Painted frames hang by a round steel bar, 80 mm across, in two steel hooks. This piece lines the floor of one hook so that the bar's paint is not marked. The floor is flat, 104 mm along the hook and 60 mm wide, 6 mm thick, and curves up at both ends. Taking its middle as datum, a support beam lies beneath from 1 mm to one side onward, and a 6 mm rib runs under the centreline on the other. One hook may carry the whole test load of 920 N. The liner wears and is changed on site from above. Eighty are needed each year, with no mould.

The liner has to be softer than paint yet not squeeze out under 920 N. Polyurethane of 90 Shore A, 6 mm thick, does that. It is routed from sheet, so a new size needs no tool.

It measures 100 x 56 mm. That leaves 2 mm all round on the flat floor, and the sheet does not ride up the bends.

Two M5 countersunk screws hold it and come out from above. They sit 25 mm from the middle, on the side away from the support beam, because their threads need the hook's full thickness. At 17 mm either side of the centreline they also miss the rib.

The countersinks are cut deep, so the heads lie 1.5 mm below the surface. The bar can wear that much away before it meets steel, which also tells the user when to change the liner.

The model, in CadQuery:

```python
"""Hook liner."""

import cadquery as cq

CLEAR = {4: 4.5, 5: 5.5, 6: 6.6, 8: 9, 10: 11, 12: 13.5}
SUNK_HEAD = {5: (11.2, 3), 6: (13.44, 4)}  # ISO 10642: head, key
HOOK_W = 60
LINER_L, LINER_T, LINER_SCREWS = 100, 6, ((-25, -17), (-25, 17))
PAD_WEAR = 1.5


def plate(length, width, thickness, radius=3):
    """A rectangular plate on z = 0."""
    return (
        cq.Workplane("XY")
        .box(length, width, thickness, centered=(True, True, False))
        .edges("|Z")
        .fillet(radius)
    )


length = LINER_L
width = HOOK_W - 4
thickness = LINER_T
screws = LINER_SCREWS

pad = (
    plate(length, width, thickness)
    .faces(">Z")
    .workplane(origin=(0, 0, thickness))
    .pushPoints(screws)
    .cskHole(CLEAR[5], SUNK_HEAD[5][0] + 2 * PAD_WEAR, 90)
)

result = pad
```
